- Rotor core sheet for an eight-pole servo motor. It carries the magnets and their flux. Datum: shaft axis, in mm.
- Shaft: 22 seat with a keyway 3 wide and 1.2 deep. The core is glued on.
- Magnets: eight round the core in each of two rows, flat-backed, 14 wide, 4 thick at the crown. The crowns must lie on a diameter of 43.7. A band over them takes the centrifugal force.
- The rows, each 40 long, must stand 7.5° apart to reduce cogging.
- End rings: recessed 0.4 deep inside a diameter of 33.4, flat outside it.
- Speed 4050 rpm, peak torque 20 N m. Inertia should be as low as the flux allows.
- Each row's sheets must leave production as one pack.
- 1,280,000 a year, preferably all alike.

The magnets set the outline: eight flats, 35.7 mm across, put the 4 mm crowns on 43.7 mm. Nibs 0.6 mm high between the flats leave 14.2 mm for each magnet, so they space themselves during gluing.

Two kinds of sheet would mean two dies or a turning station. I set the bore's tab 3.75° off a pole instead. When the second pack is turned over, its tab lies 3.75° the other way, and the rows end up 7.5° apart with one sheet. The tab clears the keyway's floor by 0.1 mm.

Eight 4.5 mm holes under the gaps between magnets lighten the core. Over 80 mm they remove 78 g and 0.20 kg cm².

The sheets are stamped from 0.5 mm M400-50A. Four pegs at radius 15.3 interlock them, inside the end rings' recess.

CAD program (FreeCAD, mm):

```python
"""Rotor lamination."""

import math

import FreeCAD as App
import Part
from FreeCAD import Vector

SHEET = 0.5  # with its insulating coat
INTERLOCK_D, INTERLOCK_H, INTERLOCK_GRIP = 1.5, 0.3, 0.02
CORE_INTERLOCK_R = 15.3
POLES = 8
CORE_FLATS, CORE_SEAT_D, CORE_PLAY, CORE_NIB = 35.7, 22, 0.06, 0.6
CORE_KEYWAY, TAB_PLAY = (3, 1.2), 0.1  # width, depth
CORE_HOLE_D, CORE_HOLE_PCD = 4.5, 31.5  # they lighten the rotor
MAGNET_W = 14
MAGNET_T = 4
ROW_OFFSET = 7.5


def polar(radius, angle):
    return radius * math.cos(math.radians(angle)), radius * math.sin(math.radians(angle))


CORE_INTERLOCKS = [polar(CORE_INTERLOCK_R, 90 * k) for k in range(4)]


def key_tab(seat, keyway):
    """A tab that stands in from a bore into the shaft's keyway, on +x."""
    width, depth = keyway
    width -= TAB_PLAY
    tab = Part.makeBox(2 * depth, width, SHEET, Vector(seat / 2 - depth + TAB_PLAY, -width / 2, 0))
    return tab.makeFillet(0.25, [e for e in tab.Edges if e.BoundBox.ZLength > SHEET / 2])


def core_sheet():
    # A flat for each magnet, between nibs that space them
    core = Part.makeCylinder(math.hypot(CORE_FLATS / 2 + CORE_NIB, MAGNET_W / 2 + 0.1), SHEET)
    magnet = Part.makeBox(MAGNET_T, MAGNET_W + 0.2, SHEET, Vector(CORE_FLATS / 2, -MAGNET_W / 2 - 0.1, 0))
    cuts = [magnet.rotated(Vector(0, 0, 0), Vector(0, 0, 1), 360 / POLES * k) for k in range(POLES)]
    cuts.append(Part.makeCylinder((CORE_SEAT_D + CORE_PLAY) / 2, SHEET))
    for k in range(POLES):
        x, y = polar(CORE_HOLE_PCD / 2, 360 / POLES * (k + 0.5))
        cuts.append(Part.makeCylinder(CORE_HOLE_D / 2, SHEET, Vector(x, y, 0)))
    core = core.cut(cuts)
    # The tab stands half the skew off a pole, and the second pack is turned over
    tab = key_tab(CORE_SEAT_D, CORE_KEYWAY).rotated(Vector(0, 0, 0), Vector(0, 0, 1), ROW_OFFSET / 2)
    return core.fuse(tab).removeSplitter()


places = CORE_INTERLOCKS

pegs = [
    Part.makeCylinder((INTERLOCK_D + INTERLOCK_GRIP) / 2, INTERLOCK_H, Vector(x, y, -INTERLOCK_H))
    for x, y in places
]
dimples = [
    Part.makeCylinder(INTERLOCK_D / 2, INTERLOCK_H, Vector(x, y, SHEET - INTERLOCK_H))
    for x, y in places
]
sheet = core_sheet().multiFuse(pegs).cut(dimples).removeSplitter()

result = sheet
Part.show(result)
```
